A router's gantry stands on two sliding housings and is pushed by a nut block in the middle. This part joins them and carries the uprights.

From the midpoint between the guide shafts, on the housings' top faces:
- Housings 52 wide and 100 long, centred at ±168, with M5 threads on 40 x 70.
- Nut block 50 wide and 40 long, centred 30 toward the front, with M5 threads on 37 x 24.
- Uprights 15 thick and 100 deep stand on top, centred at ±210.5, with M6 threads in the middle and 36 to front and rear.
- For 5 mm dowels, each housing's top has blind H7 holes 20 to the right of its middle, 44 to front and rear. The uprights' feet have them in the middle of their thickness, 18 to front and rear, the right-hand one to the front only. All are 6.5 deep.
- The bed's underside is 32 above the housings' tops, and nothing may touch it.
- Worst load: 100 N across the machine, about 130 above the uprights' feet.
- The gantry must be squared to the left-hand shaft and come back square after service. The right-hand side must find its own width.

Quantity: 800 a year.

A flat bar of 6061-T6, 436 x 100 x 15, covers all five neighbours and leaves 17 mm under the bed. It is sawn, then faced on both sides because housings and uprights stand on it.

Stress is no issue. 100 N x 130 mm = 13 N m, on a section with the housing screws' and dowels' holes taken as gone (66 x 15² / 6 = 2,475 mm³), is about 5 MPa. The thickness is used by the joints: M5 heads sink 5.5 mm from above, M6 heads 6.5 mm from below.

Dowels of 5 mm do the squaring, in the same way on both faces. On the left, one sits in a round hole and one in a slot that points at it, so their spacing may vary. On the right there is a single slot across the machine, so the shafts alone set the width. All dowel holes are blind.

The part in CadQuery (millimetres):

```python
"""Crossmember."""

import cadquery as cq

LEAD_IN = 0.5  # chamfer at the mouth of every counterbore
CLEARANCE = {3: 3.4, 4: 4.5, 5: 5.5, 6: 6.6, 8: 9.0}
COUNTERBORE = {4: 8, 5: 10, 6: 11, 8: 14}
DOWEL_D, DOWEL_L = 5, 12  # m6 in H7, shut in between two blind holes
DOWEL_FLOAT = 1  # each way, in a slot: of two dowels, one stands in a hole and one in a slot that points at it, so their distance is free
PLATE_T = 15
Y_GUIDE_SPAN = 336
CROSS_W = 100
CROSS_T = 15
GANTRY_W = 436
BUSH_BLOCK_SCREWS = (40, 70)
BLOCK_DOWEL_YS = (-44, 44)  # in line with a row of screws; they square the gantry to the Y shafts
NUT_BLOCK_L = 40
NUT_BLOCK_SCREWS = (37, 24)
NUT_BLOCK_Y = (NUT_BLOCK_L - CROSS_W) / 2
FOOT_SCREW_YS, FOOT_SCREW_HOLE, FOOT_DOWEL_YS = (-36, 0, 36), 7, (-18, 18)
BOTH = (-1, 1)


def corners(across, along):
    return [(u * across / 2, v * along / 2) for u in BOTH for v in BOTH]


Y_SHAFT_XS = [s * Y_GUIDE_SPAN / 2 for s in BOTH]
UPRIGHT_XS = [s * (GANTRY_W - PLATE_T) / 2 for s in BOTH]
BLOCK_SCREWS = ([(at + x, y) for at in Y_SHAFT_XS for x, y in corners(*BUSH_BLOCK_SCREWS)]
                + [(x, NUT_BLOCK_Y + y) for x, y in corners(*NUT_BLOCK_SCREWS)])
UPRIGHT_SCREWS = [(x, y) for x in UPRIGHT_XS for y in FOOT_SCREW_YS]


def cross_dowels(xs, ys, z, way):
    """A hole and a slot square the left-hand piece. The right-hand one has one dowel, in a slot along x: the shafts alone set the widths."""
    (left, right), (front, rear) = xs, ys
    depth = DOWEL_L / 2 + 0.5  # blind, for half a dowel
    slot_l = DOWEL_D + 2 * DOWEL_FLOAT
    return (
        cq.Workplane("XY", origin=(0, 0, z))
        .moveTo(left, front).circle(DOWEL_D / 2)
        .moveTo(left, rear).slot2D(slot_l, DOWEL_D, 90)
        .moveTo(right, front).slot2D(slot_l, DOWEL_D, 0)
        .extrude(way * depth)
        .moveTo(left, front).circle(DOWEL_D / 2 - 0.1)
        .extrude(way * (depth + 0.55))
    )


FOOT_DOWELS = cross_dowels(UPRIGHT_XS, FOOT_DOWEL_YS, CROSS_T, -1)
UNDER_DOWELS = cross_dowels([x + BUSH_BLOCK_SCREWS[0] / 2 for x in Y_SHAFT_XS], BLOCK_DOWEL_YS, 0, 1)

bar = cq.Workplane("XY").box(GANTRY_W, CROSS_W, CROSS_T, centered=(True, True, False))

# Screws into the bush blocks and the nut block, from above
bar = (
    bar.faces(">Z").workplane(origin=(0, 0, 0))
    .pushPoints(BLOCK_SCREWS)
    .cboreHole(CLEARANCE[5], COUNTERBORE[5], 5.5)
    .faces(">Z").edges("%CIRCLE").chamfer(LEAD_IN)
)

# Screws into the uprights, from below
bar = (
    bar.faces("<Z").workplane(origin=(0, 0, 0))
    .pushPoints(UPRIGHT_SCREWS)
    .cboreHole(FOOT_SCREW_HOLE, COUNTERBORE[6], 6.5)
    .faces("<Z").edges("%CIRCLE").edges(cq.selectors.RadiusNthSelector(-1)).chamfer(LEAD_IN)
)

result = bar.cut(FOOT_DOWELS).cut(UNDER_DOWELS)
```
